The overhead claw of a 150 g combat robot is made of two mirrored halves, and this is the left one; 10 a year. The datum is the claw's pivot, a 4.8 mm cross axle. A second such axle, pulled by a link, lies 16 mm from it, 131° up from forward when the claw is raised. At these axles the inner face is 13 mm from the middle plane, beside a gear housing that ends at 12.7 mm; higher up the halves must meet and be joined. The wedge's face lies in a plane through the pivot, 27° down, from 44 to 89 mm away. The claw turns 70° to reach it and must open at least 55 mm. A shaft 6.9 mm across lies 17.8 mm ahead of the pivot, just outside the housing. The tip presses with 7 N on the wedge, and with up to 10 N if the claw is blocked when raised. The outside carries a 24 × 35 mm receiver board.

Low mass and a hollow arm point to sheet. I cut the cheek by laser from 1 mm aluminium 5052-H32, then roll and crease it.

The heel stays flat for the two axles, whose cross-shaped holes key them to the claw. Above it a bend of 20 mm radius leans the cheek inward by 14.5°, so its top edge meets its twin at the middle plane about 70 mm above the pivot. Left flat, the beak would end 6 mm off the middle. A 10.7° crease brings the tip to within 1 mm, and the halves can be welded along crown and beak.

The tip is 67 mm from the pivot: it lands in the middle of the wedge and opens 63 mm. The throat is cut back to clear the shaft. The band is about 19 mm wide, which gives the board a flat seat; 10 N at the tip puts only about 6 MPa into it.

The model, in build123d:

```python
"""Left cheek."""

from math import cos, radians, sin
from build123d import *

SLIP = 0.2  # clearance of printed and laser-cut fits
AXLE_D, AXLE_ARM, AXLE_FILLET = 4.8, 1.8, 0.6
SHEET = 1
BEND_R = SHEET
CHEEK_Y = 13  # inner faces at the heel
LEVER, LEVER_ANGLE = 16, 131  # pivot to the link's axle
LEAN, LEAN_R, LEAN_START = 14.5, 20, 17.5
LEAN_END = LEAN_START + radians(LEAN) * (LEAN_R + SHEET / 2)
WELD_GAP = 0.1
CROWN = LEAN_END + (CHEEK_Y - WELD_GAP / 2 - LEAN_R * (1 - cos(radians(LEAN)))) / sin(radians(LEAN))
HEEL = [(0.8, LEAN_START), (1.8, 13), (5.5, 7.5), (7, -2), (3.5, -8), (-3, -9.5), (-18, 6), (-19.5, LEAN_START)]
CREASE_TOP, CREASE_L, CREASE_RAKE, BEAK_ANGLE = (28, CROWN), 12, 22, 10.7
CREASE_FOOT = (CREASE_TOP[0] - CREASE_L * sin(radians(CREASE_RAKE)), CROWN - CREASE_L * cos(radians(CREASE_RAKE)))
BACK = [(-20, LEAN_END), (-20, 35), (-11.5, 54), (-6, 59.5), (3, 66), (14.5, CROWN), CREASE_TOP]
THROAT = [(0.3, LEAN_END), (-0.5, 28.5), (-0.3, 34.5), (7.5, 52), CREASE_FOOT]  # two arcs; the lower one is set back to clear the input shaft
BEAK = [(0, 0), (26, -10), (29, -14), (0, -CREASE_L)]  # from the top of the crease


def polar(length, angle, start=(0, 0)):
    return start[0] + length * cos(radians(angle)), start[1] + length * sin(radians(angle))


LEANING = Pos(0, LEAN_START, LEAN_R + SHEET) * Rot(LEAN, 0, 0) * Pos(0, -LEAN_END, -LEAN_R - SHEET)
CREASE = LEANING * Pos(*CREASE_TOP) * Rot(0, 0, -CREASE_RAKE)
BEAK_FACE = CREASE * Pos(0, 0, BEND_R + SHEET) * Rot(0, -BEAK_ANGLE, 0) * Pos(0, 0, -BEND_R - SHEET)


def cross(more=0.0):
    """Section of the toy cross axle, larger by more."""
    with BuildSketch() as section:
        Rectangle(AXLE_D + 1, AXLE_ARM + more)
        Rectangle(AXLE_ARM + more, AXLE_D + 1)
        Circle((AXLE_D + more) / 2, mode=Mode.INTERSECT)
        fillet(section.vertices().sort_by_distance((0, 0, 0))[:4], AXLE_FILLET - more / 2)
    return section.sketch


def heel_outline():
    with BuildSketch() as heel:
        Polygon(*HEEL[::-1], align=None)
        fillet(heel.vertices().sort_by(Axis.Y)[:4], 4)
        with Locations((0, 0), polar(LEVER, LEVER_ANGLE)):
            add(cross(SLIP), mode=Mode.SUBTRACT)
    return heel.sketch


def sickle_outline():
    with BuildSketch() as sickle:
        with BuildLine():
            Polyline(THROAT[0], *BACK, CREASE_FOOT)
            ThreePointArc(*THROAT[:3])
            ThreePointArc(*THROAT[2:])
        make_face()
    return sickle.sketch


def beak_outline():
    with BuildSketch() as beak:
        Polygon(*BEAK[::-1], align=None)
    return beak.sketch


with BuildPart() as cheek:
    extrude(heel_outline(), SHEET, dir=(0, 0, 1))
    for share in (0, 0.25, 0.5, 0.75, 1):  # the rolled bend that leans the cheek inward
        back, front = (low + (high - low) * share for low, high in ((HEEL[-1][0], BACK[0][0]), (HEEL[0][0], THROAT[0][0])))
        with BuildSketch(Plane(Pos(0, LEAN_START, LEAN_R + SHEET) * Rot(LEAN * share + 90, 0, 0))):
            with Locations((back, -LEAN_R - SHEET)):
                Rectangle(front - back, SHEET, align=Align.MIN)
    loft()
    extrude(LEANING * sickle_outline(), SHEET, dir=Plane(LEANING).z_dir)
    with BuildSketch(Plane(CREASE * Rot(0, 90, 0))):
        Rectangle(SHEET, CREASE_L, align=Align.MAX)
    revolve(axis=Axis((CREASE * Pos(0, 0, BEND_R + SHEET)).position, -Plane(CREASE).y_dir), revolution_arc=BEAK_ANGLE)
    extrude(BEAK_FACE * beak_outline(), SHEET, dir=Plane(BEAK_FACE).z_dir)

result = cheek.part
```
